- We need 3,000 a year, to keep 24 thyristors in line on a heat sink while a circuit board is lowered over their leads.
- Datum: axis of the middle boss, at the top of the sink's stem; x along the stem, z toward the board.
- The stem is 12 mm thick, with a 0.3 mm pad on each side that reaches z 2.5.
- Twelve thyristors a side, 15.9 mm wide and 5 mm thick, stand at x -99 to 99, pitch 18, from z -20.6 to 0.4. Each has one M3 screw, at z -14.5, and turns with it as it is tightened.
- The board's rear face is at z 6.5, its holes are 2 mm, the leads 1.4 x 0.8 mm.
- Seven bosses, x -108 to 108, pitch 36, rise from stem to board. They are 7 mm wide at the foot; the middle one, for locating, 5.9 mm.
- The tabs are live at mains voltage; the thyristors reach about 131 °C.

One screw can't stop a thyristor from turning, and a small turn takes its leads past their holes. I put a tooth on both sides of every thyristor: 13 teeth, each straddling the stem and both pads to serve both rows. They reach 16 mm down the bodies. At 1.8 mm thick in gaps of 2.1 mm, tapering for the mould, they leave about 0.2 mm of play each side at the lead end.

That alone doesn't bring the leads into their holes. The screws float in the stem's 7 mm bores, so a thyristor can turn until it meets one tooth at its lead end and the other at the tip, where the play is 0.34 mm: (0.2 + 0.34) / 16.35 = 0.033, or 1.9°. At the board, 6.15 mm further up, its leads then stand 0.2 + 6.15 x 0.033 = 0.4 mm aside, and a 2 mm hole leaves them only 0.22 mm. So the screws are tightened with a plate over the leads, which has the board's hole pattern and comes off before the board goes on. It sits on the bosses, set by pins in two of their M3 holes. Its own holes are 1.8 mm and leave a lead 0.11 mm, half of what the board's do. Underneath they are countersunk to 3 mm, to find leads that still stand 0.4 mm aside. The plate is an assembly tool, so it isn't in the model.

The comb stands on the stem by seven short feet round the bosses, and ends 0.5 mm under the board, which keeps it from coming off. Only the middle eye, 6 mm on the 5.9 mm boss, locates it along the stem. The other six are 7.6 mm, so a small error in the moulded length doesn't bind.

The teeth stand between live tabs, so the part must insulate. PA6 with 30% glass does, is stiff in such thin teeth, and bears 131 °C. It must be a V-0 flame-retardant grade, since it touches live parts. The equal teeth suit a two-part mould.

The model, in CadQuery:

```python
"""Thyristor comb. It rides on the stem under the board, with a tooth on both sides of every thyristor. z = 0 is its face under the board, 6 mm above the brief's datum, and z points to the sink."""

import math
import cadquery as cq

DRAFT = 1
INPUT_TAPS = (153, 169, 186, 205, 226, 249)  # only their number counts here: six channels a side
STEM_T = 12
STEM_H = 36
STEM_BOSS_H = 6.5
PAD = (222, 27)
PAD_T = 0.3
PAD_AT = 25
SCR = (15.9, 21, 5)
COMB_T, COMB_TOOTH, COMB_DEEP, COMB_PLAY, COMB_R = 2, 1.8, 22, 0.2, 0.5  # keeps the thyristors near the board's holes; a drilled plate sets their leads while they are screwed down
COMB_EYE = 6
COMB_BORE = 7.6
COMB_H = STEM_BOSS_H - 0.5
CHANNEL_PITCH, CHANNEL_FIRST = 36, -96
CHANNELS = [CHANNEL_FIRST + k * CHANNEL_PITCH for k in range(len(INPUT_TAPS))]
PAIR_X = (-CHANNEL_PITCH / 4, CHANNEL_PITCH / 4)  # the two antiparallel thyristors of a channel
SCR_X = [x + dx for x in CHANNELS for dx in PAIR_X]
STEM_SCREW_X = [CHANNEL_FIRST + (k - 0.5) * CHANNEL_PITCH for k in range(len(CHANNELS) + 1)]
ROW_MID = (CHANNELS[0] + CHANNELS[-1]) / 2


def tan(angle):
    return math.tan(math.radians(angle))


bosses = [(x - ROW_MID, 0) for x in STEM_SCREW_X]
wide, straddle = STEM_T - 2 * COMB_PLAY, STEM_T + 2 * (PAD_T + COMB_PLAY)

outline = cq.Sketch().rect(COMB_TOOTH, straddle + 2 * SCR[2]).vertices().fillet(COMB_R)
floor = STEM_H + COMB_H - PAD_AT - PAD[1] / 2 - 2 * COMB_R
low, high = straddle / 2, straddle / 2 + COMB_DEEP * tan(DRAFT / 2)
gap = (  # over the stem and both pads
    cq.Sketch()
    .polygon([(-low, floor), (low, floor), (high, floor + COMB_DEEP), (-high, floor + COMB_DEEP), (-low, floor)])
    .vertices("<Y")
    .fillet(COMB_R)
)
saddle = (
    cq.Workplane("XY")
    .placeSketch(outline)
    .extrude(COMB_DEEP, taper=DRAFT / 2)
    .cut(cq.Workplane("YZ").placeSketch(gap).extrude(COMB_TOOTH, both=True))
)
saddles = (
    cq.Workplane("XY")
    .rarray(CHANNEL_PITCH / 2, 1, len(SCR_X) + 1, 1)
    .eachpoint(lambda loc: saddle.val().moved(loc))
)

comb = (
    cq.Workplane("XY")
    .rect(len(CHANNELS) * CHANNEL_PITCH, COMB_BORE)
    .extrude(COMB_T, taper=DRAFT)
    .pushPoints(bosses)
    .circle(wide / 2)
    .extrude(COMB_H, taper=DRAFT / 2)
    .union(saddles)
)
for x, y in bosses:
    comb = comb.moveTo(x, y).circle((COMB_BORE if x else COMB_EYE) / 2).cutBlind(COMB_DEEP)

result = comb
```
